A copper bar collects the welding return current at the back of a turntable. It stands on two insulators, and these need a support on the frame.

Distances run inward from the outer face of the frame's rear rail.

- The rail is 73 mm square tube with corners rounded to 6 mm; the support is welded on its flat top.
- The insulators stand at 40 and 200 mm. Each is 30 mm across flats and has an M8 stud 8 mm long underneath.
- The bar weighs 1 kg and sticks out through the back. Someone may pull its cable down with 200 N, 29 mm outside the rail's outer face.
- Both insulators must stand on one flat surface.
- 40 a year.

One insulator can stand over the rail, but the other sits 127 mm inside its inner face, so the support is a short cantilever. A pull of 200 N outside the rail levers the bar about the outer insulator and lifts the inner one with 200 × 69/160 = 86 N. That bends the support with 11.5 Nm where the rail's flat top ends, 133 mm from the inner insulator.

A piece of 38.1 x 9.5 mm S235 flat has 576 mm³ of section modulus there, so the stress is 20 MPa. The thickness is set by the studs instead: 9.5 mm takes the whole 8 mm of thread.

The flat is sawn to 203 mm. It reaches from 15 mm inside the rail's outer face to 18 mm past the inner insulator, and lies on the rail's flat top for 52 mm of weld. Two tapped M8 holes are all the machining.

CAD program (build123d, mm):

```python
"""Bar bracket. y = 400 is the outer face of the rear rail, and y falls inward; z = 0 lies on the rail."""

from build123d import *

INCH = 25.4
ON = (Align.CENTER, Align.CENTER, Align.MIN)
STRAP_W, STRAP_T = 1.5 * INCH, 0.375 * INCH  # width and thickness of the flat
STUD = 8
BAR_FROM = 182
INSULATOR_YS = (200, 360)
BRACKET_TO = 385  # the flat under the insulators lies on the rear rail

with BuildPart() as bracket:
    with Locations((0, (BAR_FROM + BRACKET_TO) / 2)):
        Box(STRAP_W, BRACKET_TO - BAR_FROM, STRAP_T, align=ON)
    with Locations(*[(0, y) for y in INSULATOR_YS]):
        Hole(STUD / 2)

result = bracket.part
```
